- Passes a servo's torque to the turntable under a robot's head, and keeps the turntable in its ball bearing when the robot is lifted by the head.
- Datum: pan axis, z = 0 at the bearing's lower face, up positive; y rearward.
- Bearing: inner ring 25 to 28.8 mm across, which turns; outer ring from 29 mm, which doesn't.
- Servo output: shoulder at z = -13.6, tip at -8.6; 8 mm across, cross of keys 3 and 2.5 mm wide. The servo's case ends at z = -14.6.
- Turntable: two 4.8 mm bosses at (±9, 0), ending at z = -6.5, for 2.2 mm screws.
- Two cables, of three cores each, pass up through the bearing behind the servo's output.
- The fixed frame leaves a 33.5 mm bore.
- Loads: 0.6 N m, 45 N upward.
- 20,000 a year.

The horn is a cup with a keyed hub below it, in PA6-GF30.

The cup's rim is 27.9 mm across, so it lies under the inner ring and stays clear of the outer one. It ends 0.05 mm below the ring: the turntable's bosses seat first, and the ring is trapped without being squeezed. In a 45 N lift each of the two screws carries 22.5 N.

The bosses enter recesses 0.8 mm deep. These locate the horn and share the torque: 600 N mm / 18 mm = 33 N on each.

The hub is 12 mm across. Its socket leaves 0.5 mm to the output's shoulder and tip, so the servo gives torque but carries none of the head's weight. 4.5 mm of key enters, of which the socket's lead-in and the output's chamfer leave 3.8 mm bearing. Four flanks, 2.4 mm wide and on average 2.55 mm from the axis, share the torque: 600 N mm / (4 × 2.4 mm × 3.8 mm × 2.55 mm) = 6.5 MPa, which is little for PA6-GF30.

A 12 mm wide window cuts floor and rim behind the hub. The cores pass there and turn with the head.

The model, in FreeCAD:

```python
"""Pan horn. z is counted from the floor under the robot: the bearing's lower face, the brief's z = 0, is at 139 here."""

import math
import FreeCAD as App
import Part
from FreeCAD import Vector

SHOULDER_Z = 123
WALL = 2.4
DRAFT = 1
RIB_DRAFT = 0.6
LEAD_IN = 0.4  # at the mouth of the keyed socket
SMALL = dict(recess=4.95, clear=2.5, well=5.0, floor=1.6)  # tapping screw 2.2 x 6.5
SPIGOT = 0.8  # a boss enters its mating well by this
SERVO_FACE = 12
OUTPUT_D = 8
OUTPUT_SHOULDER = 13
OUTPUT_END = 18
OUTPUT_KEYS = (3, 2.5)  # a cross of keys, one bar the wider: four flanks bear the torque
HUB_D = 12
FLANGE = 0.7
END_PLAY = 0.3
BALL_HALF = 19
DECK_Z = SHOULDER_Z - BALL_HALF - OUTPUT_END + SERVO_FACE
DECK_TOP = DECK_Z + WALL
TOP_Z, TOP_THICK = SHOULDER_Z + BALL_HALF + FLANGE + END_PLAY, 3
BEARING = (25, 37, 7)  # 6805
BEARING_Z = TOP_Z + TOP_THICK - BEARING[2]
PAN_SERVO_Z = DECK_TOP + SERVO_FACE
HORN_SCREWS, HORN_RIM, HORN_FLOAT = [(9, 0), (-9, 0)], 27.9, 0.5  # the horn traps the bearing's inner ring from below, and floats on the servo's output
CENTRE = (0, 0)


def lean(high, draft=DRAFT):
    return abs(high) * math.tan(math.radians(draft))


def peg(point, d, root, tip, draft=DRAFT):
    """Round feature along z: d across at the tip, drafted toward the root."""
    base = Vector(point[0], point[1], min(root, tip))
    high = abs(tip - root)
    if not draft:
        return Part.makeCylinder(d / 2, high, base)
    wide = d / 2 + lean(high, draft)
    if root < tip:
        return Part.makeCone(wide, d / 2, high, base)
    return Part.makeCone(d / 2, wide, high, base)


def block(box, root, tip, draft=DRAFT):
    """Walls, ribs and pads along z: (x0, x1, y0, y1) at the tip, drafted toward the root."""
    x0, x1, y0, y1 = box
    sections = []
    for z, more in ((root, lean(root - tip, draft)), (tip, 0)):
        corners = [
            Vector(x0 - more, y0 - more, z),
            Vector(x1 + more, y0 - more, z),
            Vector(x1 + more, y1 + more, z),
            Vector(x0 - more, y1 + more, z),
        ]
        sections.append(Part.makePolygon(corners + corners[:1]))
    return Part.makeLoft(sections, True, True)


def keys(play, z):
    """The servo output's section."""
    r = (OUTPUT_D + play) / 2
    a, b = (OUTPUT_KEYS[0] + play) / 2, (OUTPUT_KEYS[1] + play) / 2
    x, y = math.sqrt(r**2 - a**2), math.sqrt(r**2 - b**2)
    points = [Vector(px, py, z) for px, py in (
        (x, -a), (x, a), (b, a),
        (b, y), (-b, y), (-b, a),
        (-x, a), (-x, -a), (-b, -a),
        (-b, -y), (b, -y), (b, -a),
    )]
    ends = {0: Vector(r, 0, z), 3: Vector(0, r, z), 6: Vector(-r, 0, z), 9: Vector(0, -r, z)}
    edges = []
    for i, start in enumerate(points):
        stop = points[(i + 1) % len(points)]
        if i in ends:
            edges.append(Part.Arc(start, ends[i], stop).toShape())
        else:
            edges.append(Part.LineSegment(start, stop).toShape())
    return Part.Wire(edges)


def key_room(mouth, end):
    """A socket for the output, with a lead-in; drafted, so that it closes on the output's tip."""
    levels = (
        (mouth, 2 * LEAD_IN),
        (mouth + LEAD_IN, 2 * lean(end - mouth - LEAD_IN, RIB_DRAFT)),
        (end, 0),
    )
    return Part.makeLoft([keys(play, z) for z, play in levels], True, True)


def well(point, screw, mouth, tip, spigot=SPIGOT):
    """Each well's bore, its screw hole, and the recess that takes the mating boss."""
    way = math.copysign(1, mouth - tip)
    return [
        peg(point, screw["well"], mouth, tip + way * (spigot + screw["floor"]), RIB_DRAFT),
        peg(point, screw["clear"], mouth, tip - way, 0),
        peg(point, screw["recess"], tip - way, tip + way * spigot, 0),
        peg(point, screw["recess"], tip, tip + way * 0.3, 45),
    ]


HORN_HUB, HORN_Z = PAN_SERVO_Z + OUTPUT_SHOULDER + HORN_FLOAT, PAN_SERVO_Z + OUTPUT_END + HORN_FLOAT
HORN_TOP = HORN_Z + SMALL["floor"] + SPIGOT
NECK_WINDOW = (-6, 6, HUB_D / 2 + 0.3, BEARING[0])  # the cables pass up into the bearing here

horn = peg(CENTRE, HORN_RIM, HORN_Z, BEARING_Z - 0.05)
horn = horn.cut(peg(CENTRE, HORN_RIM - 3.8, BEARING_Z, HORN_TOP))
horn = horn.cut(block(NECK_WINDOW, BEARING_Z, HORN_HUB))
horn = horn.fuse(peg(CENTRE, HUB_D, HORN_Z, HORN_HUB)).removeSplitter()
horn = horn.cut(key_room(HORN_HUB, HORN_Z))
for point in HORN_SCREWS:
    for tool in well(point, SMALL, HORN_HUB, HORN_TOP):
        horn = horn.cut(tool)

result = horn
Part.show(result)
```
